- 8,000 a year, one at each end of a 32 mm air cylinder, to soften the piston's stop.
- Datum: the flat shoulder of the end cap that it lies on. From the shoulder rises a neck, 19 mm in diameter and 1.2 mm high, then a 20 mm nose up to 2.5 mm.
- It must stay on the cap without adhesive.
- The piston, 31.6 mm in diameter with a flat face, should touch it 1.5 mm before it would reach the nose.
- Round it is a 33 mm bore. Air enters there through a 2.8 mm drilling, between 1.1 and 3.9 mm from the shoulder.
- When the piston rests on the ring, air must still reach the whole piston face.
- Each stop: 0.4 J, with up to 804 N of air force behind it.
- Compressed air, -5 to 60 °C.

A stop that stretches over a nose and then absorbs 0.4 J calls for rubber. Nitrile suits the air and the temperature, and 90 Shore A keeps the squeeze short: an estimated 1.2 mm of the 1.5 mm available, to be tested.

The ring is 4 mm thick, which puts its face 1.5 mm above the nose. A bead, 1.1 mm thick with a 19 mm bore, snaps behind the nose. The mould parts at the back face, where the bore is narrowest, so the bead needs no undercut in the mould.

The outside is 28.5 mm, leaving a 2.25 mm wide channel to the bore for the incoming air. Four radial vents across the face, 3 mm wide and 1 mm deep, carry air inside the ring while the piston rests on it. The face that remains is about 273 mm², so 804 N presses it with 2.9 MPa.

CAD program (CadQuery, mm):

```python
"""Cushion ring. The back, with the bead that snaps behind a cap's nose, lies at z = 0."""

import cadquery as cq

NOSE_D = 20
NECK_D = 19
CUSHION_D, CUSHION_T, BEAD_T = 28.5, 4, 1.1  # 90 Shore A: 0.4 J at 10 bar takes 1.2 of the 1.5 that it stands over the nose
VENT_W, VENT_DEPTH, VENTS = 3, 1, 4  # let the air past a cushion that the piston rests on


def half_section(points):
    """A sketch through (diameter, z) points, to be revolved about Z."""
    return cq.Workplane("XZ").polyline([(d / 2, z) for d, z in points]).close()


cushion = half_section([
    (NECK_D, 0), (CUSHION_D, 0), (CUSHION_D, CUSHION_T), (NOSE_D, CUSHION_T), (NOSE_D, BEAD_T), (NECK_D, BEAD_T),
]).revolve(360, (0, 0, 0), (0, 1, 0))

vents = (
    cq.Workplane("XY", origin=(0, 0, CUSHION_T))
    .polarArray((CUSHION_D + NOSE_D) / 4, 0, 360, VENTS)
    .rect(CUSHION_D - NOSE_D, VENT_W)
    .extrude(-VENT_DEPTH)
)

result = cushion.cut(vents)
```
